- Holds a nylon paddle on the end of a helicopter's stabiliser bar.
- Datum: the bar's axis. The bar is 5 mm steel with an M5 thread, and it reaches 25 mm into the paddle from its root.
- The spinning paddle pulls outward with 770 N.
- Keep the pressure on the nylon under 15 MPa, as the load lasts for the whole flight.
- Room: the paddle is 10 mm thick at the bar. The anchor may go in from below, but some skin must stay above it. A 6.2 mm hole runs parallel to the bar, 11.5 mm ahead of it.
- It mustn't turn when the bar is screwed in.
- Wet, with farm chemicals. 200 a year.

A thread cut in nylon would creep under a steady 770 N, so the bar needs metal to screw into and the nylon needs a broad face to push on.

A plain block does both. Its face is 12 × 8 mm; less the hole for the bar that leaves about 75 mm², and the pressure is 10 MPa. The flat sides stop it from turning in its pocket.

At 8 mm high it leaves about 1 mm of nylon above, and at 12 mm wide it keeps more than 2 mm of wall to the hole in front. Along the bar it's 8 mm long, so the M5 thread has ten turns. It sits between 15 and 23 mm from the root, and the bar passes right through.

I saw it from brass bar and tap it in a jig. Brass taps cleanly and doesn't rust itself, but in the wet it makes the steel bar rust faster where they touch, and the ammonia in some fertilisers can crack it. So the bar's thread must be coated with sealing thread lock before it's screwed in, the pocket's mouth under the block filled with epoxy, and the gap round the bar at the paddle's root closed with neutral-cure silicone, as spray would creep along the bar to the brass.

CAD program (CadQuery, mm):

```python
"""Paddle anchor."""

import cadquery as cq

FLYBAR_D = 5
ANCHOR = (8, 12, 8)


def make_paddle_anchor():
    """Lies in a pocket from below and takes the flybar's thread; the pull of 770 N presses it on the nylon with 10 MPa"""
    return cq.Workplane("YZ").box(ANCHOR[1], ANCHOR[2], ANCHOR[0]).faces(">X").workplane().hole(FLYBAR_D)


result = make_paddle_anchor()
```
